The front legs of a swing-testing machine must not creep across their deck. An upright square bar, 40 × 40 mm, is welded to each leg, and this part ties the bar's lower end to the deck.

Requirements, from the bar's centre:
- The bar is welded on top, in the middle.
- The deck has two M10 threads, 32 mm to either side, in line with the leg. The screw heads are 16 mm across.
- Load: 0.75 kN sideways in any direction, acting 70 mm above the deck and reversing with each swing.
- The leg is levelled first, so the holes must allow some error.
- Room on the deck: 110 × 70 mm.
- 20 pieces a year; dry room.

The side load makes a moment of 0.75 kN × 70 mm = 52 N m at the deck. Across the foot is the harder case for the screws: they lie on the centre line with the edge 27 mm away, and pull about 0.96 kN each. Along the foot is the harder case for the plate: its end presses on the deck with about 0.7 kN, 25 mm from the bar's face, on a section 54 mm wide and 8 mm thick. That gives about 30 MPa. Plain S235 plate carries this with ease.

The plate is 90 × 54 mm, laser-cut with 8 mm corners. Each screw head ends 4 mm from the bar, which leaves room for a small fillet weld. The 12 mm holes give an M10 screw 1 mm of play each way, so the foot can be screwed down after levelling without forcing the leg sideways. It is painted with the leg.

The holes give no play in height. The foot is fixed to the leg, so the screws would draw shut whatever gap levelling leaves under it, and pull the leg off level. So the leg is levelled with the foot just clear of the deck, and loose steel shims fill the gap before the screws go in. They measure 90 × 54 mm and have the same two 12 mm holes, so the plate still bears out to its edges. Each foot comes with six: 0.1, 0.2, 0.2, 0.5, 1 and 2 mm thick. Together they fill any gap up to 4 mm to within 0.1 mm, and M10 × 25 screws then still reach at least 13 mm into the deck.

The part in build123d (millimetres):

```python
"""Hold down foot."""

from build123d import *

DOWN = (0, 0, -1)


def level(points, z):
    return [(x, y, z) for x, y in points]


def facing(point, way):
    """A place whose z axis points along way."""
    return Plane(origin=point, z_dir=way).location


HOLD_FOOT = (90, 54, 8)  # loose shims of the same length, width and holes fill the gap that levelling leaves under it
HOLD_SCREWS = [(-32, 0), (32, 0)]


def outline(*corners, plane=Plane.XY):
    """A polygon through (x, y) or (x, y, corner radius)."""
    with BuildSketch(plane) as sketch:
        with BuildLine():
            Polyline(*[c[:2] for c in corners], close=True)
        make_face()
        for x, y, radius in (c for c in corners if len(c) > 2):
            fillet(sketch.vertices().sort_by_distance((x, y, 0))[0], radius)
    return sketch.sketch


def half_section(*corners):
    """Half the section of a round piece through (diameter, z) or (diameter, z, chamfer)."""
    points, line = [Vector(c[0] / 2, c[1]) for c in corners], []
    for k, corner in enumerate(corners):
        here, neighbours = points[k], (points[k - 1], points[(k + 1) % len(points)])
        line += [here + (other - here).normalized() * corner[2] for other in neighbours] if len(corner) > 2 else [here]
    return outline(*[(p.X, p.Y) for p in line], plane=Plane.XZ)


def holes(points, diameter, depth, way=DOWN, sink=0, counterbore=None, blind=False):
    """Drills from each point along way; a blind hole ends in the drill's point."""
    mouth = [(diameter, 0)]
    if sink:
        mouth = [(sink, 0), (diameter, (sink - diameter) / 2)]
    if counterbore:
        mouth = [(counterbore[0], 0), counterbore, (diameter, counterbore[1])]
    profile = half_section((0, 0), *mouth, (diameter, depth), (0, depth + 0.25 * diameter * blind))
    with Locations(*[facing(point, way) for point in points]):
        add(Solid.revolve(profile.face(), 360, Axis.Z), mode=Mode.SUBTRACT)


with BuildPart() as foot:
    with BuildSketch():
        RectangleRounded(*HOLD_FOOT[:2], 8)
    extrude(amount=HOLD_FOOT[2])
    holes(level(HOLD_SCREWS, HOLD_FOOT[2]), 12, HOLD_FOOT[2])

result = foot.part
```
